Each laminating machine uses three of these stops on 20 mm ground bars, which makes 360 a year. One ends the travel of a sheet guide, which a hand crank can drive against it with about 400 N; its bar runs between a wall and the paper pile, with its axis 25 mm from each, and it is set once, with a key. The guide slides on the same bar in a block, which is to meet the stop. On the block's pile side is a 5 mm plate, whose back is 20 mm from the bar's axis and which reaches 18 mm past the block toward the stop. The other two stand 4 mm off the ends of a free-turning 45 mm film roller and are set by hand without tools.

Two ways of clamping are wanted from one part. A single radial M6 thread gives both: it takes a grub screw where the stop is set once, and a star knob where it is moved by hand.

The ring is turned from 6061 aluminium, 38 mm outside and 12 mm wide. That keeps it 6 mm off both wall and pile. The bore is 20.1 mm, so it slides along a 20 mm bar.

The guide's plate sets the outside diameter. It passes 20 mm from the bar's axis, and the ring's radius is 19 mm, which clears the plate by 1 mm. A 44 mm ring would still clear wall and pile, but the plate's bend would strike it about 13.5 mm before the block reached it, and the guide would lose that much travel.

The wall is 9 mm thick, which gives the M6 thread one and a half diameters of length, enough for aluminium that is tightened often.

A grub screw at 3 N m presses with 3 / (0.2 × 0.006) = 2.5 kN. With a friction of 0.15 on both sides of the bar it holds 2 × 0.15 × 2.5 = 0.75 kN, against the guide's 0.4 kN. The aluminium bore is also softer than the ground bar and won't score it.

CAD program (build123d, mm):

```python
"""Bar collar."""

import math
from build123d import *

X, Y, Z = Vector(1, 0, 0), Vector(0, 1, 0), Vector(0, 0, 1)
CUT = Mode.SUBTRACT


def on(at, way=Z, x=None):
    """A place at a point, with its own z along way."""
    way = Vector(way)
    return Location(Plane(at, x or (Y if abs(way.X) > 0.01 else X), way))


def outline(corners):
    """A sketch inside corners (u, v) or (u, v, radius)."""
    points, turns, edges = [Vector(*c[:2]) for c in corners], [], []
    for k, (point, corner) in enumerate(zip(points, corners)):
        radius = corner[2] if len(corner) > 2 else 0
        if not radius:
            turns.append([point])
            continue
        back, ahead = (points[k - 1] - point).normalized(), (points[(k + 1) % len(points)] - point).normalized()
        half = math.acos(back.dot(ahead)) / 2
        reach, rise = radius / math.tan(half), radius / math.sin(half) - radius
        turns.append([point + back * reach, point + (back + ahead).normalized() * rise, point + ahead * reach])
    for turn, following in zip(turns, turns[1:] + turns[:1]):
        if len(turn) == 3:
            edges.append(Edge.make_three_point_arc(*turn))
        if (following[0] - turn[-1]).length > 1e-6:
            edges.append(Edge.make_line(turn[-1], following[0]))
    return Face(Wire(edges))


def rods(d, starts, way, length, mode=Mode.ADD):
    with Locations(*[on(start, way) for start in starts]):
        Cylinder(d / 2, length, align=(Align.CENTER, Align.CENTER, Align.MIN), mode=mode)


def holes(d, mouths, way, depth):
    rods(d, mouths, way, depth, CUT)


def turned(profile, mode=Mode.ADD):
    """Revolves corners (radius, z) about z."""
    revolve(Plane.XZ * outline(profile), Axis.Z, mode=mode)


def stepped(start, steps, bore=0, edge=0.5):
    """A shaft or bush along z from start: steps are (diameter, z at which it ends); both ends are chamfered."""
    profile, z = [], start
    for d, end in steps:
        profile += [(d / 2, z), (d / 2, end)]
        z = end
    foot, head = profile[0][0], profile[-1][0]
    if edge:
        profile = [(foot - edge, start), (foot, start + edge), *profile[1:-1], (head, z - edge), (head - edge, z)]
    turned([(bore / 2, start), *profile, (bore / 2, z)])


bore = 20.1
d = 38  # the sheet guide's plate passes 20 from the bar's axis

with BuildPart() as collar:
    stepped(0, [(d, 12)], bore=bore)
    holes(6, [(0, 0, 6)], Y, d)

result = collar.part
```
